This part closes the front of a small air cylinder, guides its rod and mounts it. Measure from the face that seats on the machine's panel. Ahead of it are a 2 to 3 mm panel with an 8.2 mm hole and an M8 x 1 nut 4 mm thick; stay within 10 mm. A 3.95 mm rod slides on the axis, sealed by a 4 x 7 x 2 mm U-cup that goes in from behind. An M5 x 0.8 fitting with a 4 mm stud and gasket feeds air from one side to the space behind. There, a steel tube of 10 mm bore and 0.5 mm wall has its end rolled inward at 45°, from 13.5 back to 12.6 mm; an 8 x 1 O-ring seals in its bore. The piston's 9.3 mm bumper stops at 16.5 mm with up to 360 N. Proof pressure is 1.2 MPa, and neighbouring units stand at 16 mm pitch in any rotation. We need 100,000 a year, light and cheap.

I saw the cover from an extruded 6061-T6 bar, 12 mm square with its corners rounded to 14 mm. A sharp square would be 17 mm over the corners and foul the next unit. The flats seat the fitting's gasket.

Turning gives an 8 mm nose, which holds the panel and the full nut, and a 5 mm spigot. The spigot is 10.04 mm across to centre the tube. At its root a 45° groove takes the tube's end, under a lip that is rolled over at assembly. The O-ring's groove is 8.5 mm across and 1.4 mm wide.

The rod runs in a reamed 4 mm bore with about 9.5 mm of full contact, anodised and without a bush. The seal's groove is 7 x 2.5 mm and opens to the rear into a 6 mm bore. The U-cup goes in through that bore unfolded and snaps out behind a 0.5 mm step. The same bore carries air from the port, which breaks into it through a 3 mm wall.

CAD program (CadQuery, mm):

```python
"""Front cover. Origin on the mounting shoulder, +Z toward the barrel, port toward -Y."""

from math import radians, sin, tan
import cadquery as cq

BORE = 10
ROD_D = 4
SQUARE = 12
CORNER_D = 14
CORNER_CHAMFER = 0.3
FRONT_BLOCK = 11.5
NOSE_D = 8
NOSE_LENGTH = 8
NOSE_CHAMFER = 0.7
SPIGOT_LENGTH = 5
SPIGOT_D = BORE + 0.04  # pressed into the barrel before rolling
LEAD_IN = 0.3
PRESS_LEAD = LEAD_IN * tan(radians(30))  # radial size of a 30 degree lead-in
PORT_D = 5
PORT_PITCH = 0.8
PORT_SINK_D = 5.4
FRONT_PORT_AT = 7.5  # behind the mounting shoulder
PORT_THREAD = 4.4  # full thread
PORT_TAP_DEPTH = PORT_THREAD + 2 * PORT_PITCH  # with the tap's lead
RING_GAP_D = 6  # round the rod; the rod seal goes in through it unfolded, and snaps out behind the step of its groove
DRILL_POINT = 118
BARREL_D = 11
WALL = (BARREL_D - BORE) / 2
NECK_D, NECK_AT, NECK_BLEND = 9.2, 0.2, 0.25  # the corner between flank and lip, and its radius
FLANK_D = 12.4
SEAM_AT, SEAM_DEPTH = 1.8, 0.2
TUCK = 0.9  # the tube's end goes in at 45 degrees under the lip
O_GROOVE_D, O_GROOVE, O_GROOVE_AT = 8.5, 1.4, 2.6  # static radial gland, with a land on each side that centres the tube
O_GROOVE_BREAK = 0.1
EDGE_BREAK = 0.15
ROD_GROOVE_D, ROD_GROOVE, ROD_GROOVE_AT = 7, 2.5, 1.7  # behind the mounting shoulder
TUCK_STEP = WALL * sin(radians(45))
BEND_AT = SEAM_AT + SEAM_DEPTH
BEND_INSIDE_AT = BEND_AT + WALL * tan(radians(22.5))
TUBE_END_AT = BEND_AT - TUCK


def point_length(d):
    """Length of a twist drill's point."""
    return d / 2 / tan(radians(DRILL_POINT / 2))


def turned(points):
    """A closed outline of (radius, z) points, revolved about Z."""
    return cq.Workplane("XZ").polyline(points).close().revolve(360, (0, 0), (0, 1))


def shifted(points, by):
    """An outline set at z = by."""
    return [(r, by + z) for r, z in points]


def cover_bar(length):
    """The extruded bar, from the end of the nose."""
    plane = cq.Workplane("XY", origin=(0, 0, -NOSE_LENGTH))
    return plane.rect(SQUARE, SQUARE).extrude(length).intersect(plane.circle(CORNER_D / 2).extrude(length))


def tube_end():
    """Both corners of the edge of the barrel's rolled end, as (radius, distance from the block)."""
    r = BARREL_D / 2 - TUCK
    return [(r, TUBE_END_AT), (r - TUCK_STEP, TUBE_END_AT + TUCK_STEP)]


def spigot_outline():
    """From the groove that takes the tube's end to the end of the spigot."""
    r = SPIGOT_D / 2
    return [*tube_end(), (r, BEND_INSIDE_AT + r - BORE / 2), (r, SPIGOT_LENGTH - 2 * LEAD_IN), (r - LEAD_IN, SPIGOT_LENGTH)]


def o_ring_groove():
    """The spigot's O-ring groove with its broken edges, as (radius, distance from the block)."""
    r, root, c = SPIGOT_D / 2, O_GROOVE_D / 2, O_GROOVE_BREAK
    start, end = O_GROOVE_AT, O_GROOVE_AT + O_GROOVE
    return [(r, start - c), (r - c, start), (root, start), (root, end), (r - c, end), (r, end + c)]


def rolled_joint():
    """A cover's outline from its block to the end of its spigot, with the lip rolled over the tube's end."""
    return [(FLANK_D / 2, 0), (NECK_D / 2, NECK_AT), (BARREL_D / 2, SEAM_AT - SEAM_DEPTH), (BARREL_D / 2 - SEAM_DEPTH, SEAM_AT), *spigot_outline()]


def block_outline(length):
    """The block from z = 0, with the lathe's chamfer on its corners."""
    r, c = CORNER_D / 2, CORNER_CHAMFER
    return [(r - c, 0), (r + c, 2 * c), (r + c, length - 2 * c), (r - c, length)]


def nose_outline():
    """From the end of the nose to the mounting shoulder at z = 0."""
    return [(NOSE_D / 2 - NOSE_CHAMFER, -NOSE_LENGTH), (NOSE_D / 2, NOSE_CHAMFER - NOSE_LENGTH), (NOSE_D / 2, 0)]


def port_plane(z):
    """On the port face, looking out of it."""
    return cq.Workplane("XZ", origin=(0, -SQUARE / 2, z))


joint = shifted(rolled_joint(), FRONT_BLOCK)
end = FRONT_BLOCK + SPIGOT_LENGTH
groove_end = ROD_GROOVE_AT + ROD_GROOVE

cover = (
    turned([(0, -NOSE_LENGTH), *nose_outline(), *block_outline(FRONT_BLOCK), *joint, (0, end)])
    .edges()
    .filter(lambda e: e.geomType() == "CIRCLE" and abs(e.Center().z - FRONT_BLOCK - NECK_AT) < 1e-4)
    .fillet(NECK_BLEND)
    .intersect(cover_bar(NOSE_LENGTH + end))
    .cut(turned(shifted(o_ring_groove(), FRONT_BLOCK)))
)

# rod guide, seal groove and ring gap
cover = cover.cut(turned([
    (0, -NOSE_LENGTH), (ROD_D / 2 + EDGE_BREAK, -NOSE_LENGTH), (ROD_D / 2, EDGE_BREAK - NOSE_LENGTH),
    (ROD_D / 2, ROD_GROOVE_AT - point_length(2 * EDGE_BREAK)), (ROD_D / 2 + EDGE_BREAK, ROD_GROOVE_AT),
    (ROD_GROOVE_D / 2, ROD_GROOVE_AT), (ROD_GROOVE_D / 2, groove_end),
    (RING_GAP_D / 2, groove_end), (RING_GAP_D / 2, end - LEAD_IN), (RING_GAP_D / 2 + PRESS_LEAD, end), (0, end)]))

result = cover.copyWorkplane(port_plane(FRONT_PORT_AT)).cskHole(PORT_D, PORT_SINK_D, 90, PORT_TAP_DEPTH)
```
